- Two of these hold a sheet-metal guard out from the side of a steel stand, over a belt pulley.
- Stand: a vertical 3 mm sheet with a 6.6 mm hole for each post.
- Guard: its outer sheet is 2 mm thick, also with 6.6 mm holes, and its inner face must stay 138 mm from the stand.
- The guard comes off for belt changes, while the posts stay on the stand.
- Load: the guard weighs about 2 kg. Allow 200 N from someone leaning on its outer edge.
- Vibration from a diesel engine, rain and mud.
- 6 a year.

A plain round bar does this. I saw 16 mm S235 bar to 138 mm and tap both ends M6, 16 mm deep. One bolt from inside the stand holds the post. Another from outside holds the guard, so the guard comes off alone.

The diameter follows from the leaning load. 200 N at 138 mm is 28 N m, or 14 N m a post. The joint tips about the rim of the end face, 8 mm from the bolt, so the bolt sees 14 / 0.008 = 1.7 kN. A well-tightened M6 clamps with several times that, and the joint stays shut. A thinner bar would shorten this lever.

With an M6 × 16 bolt, 13 mm of thread engages through the stand and 14 mm through the guard, so neither bolt reaches the end of its thread. Both go in with thread lock: bolts that clamp only 2 or 3 mm of sheet stretch very little, and the diesel would shake them loose. Zinc plating suits a small piece with threads better than paint.

The part in CadQuery (millimetres):

```python
"""Guard post."""

import cadquery as cq

GUARD_T = 2
GUARD_W = 140
POST_D = 16
POST_TAP = 16

post = (
    cq.Workplane("XY")
    .circle(POST_D / 2)
    .extrude(GUARD_W - GUARD_T)
    .cut(cq.Workplane("XY").circle(6 / 2).extrude(POST_TAP))  # M6
    .cut(
        cq.Workplane("XY")
        .workplane(offset=GUARD_W - GUARD_T)
        .circle(6 / 2)
        .extrude(-POST_TAP)
    )
)

result = post
```
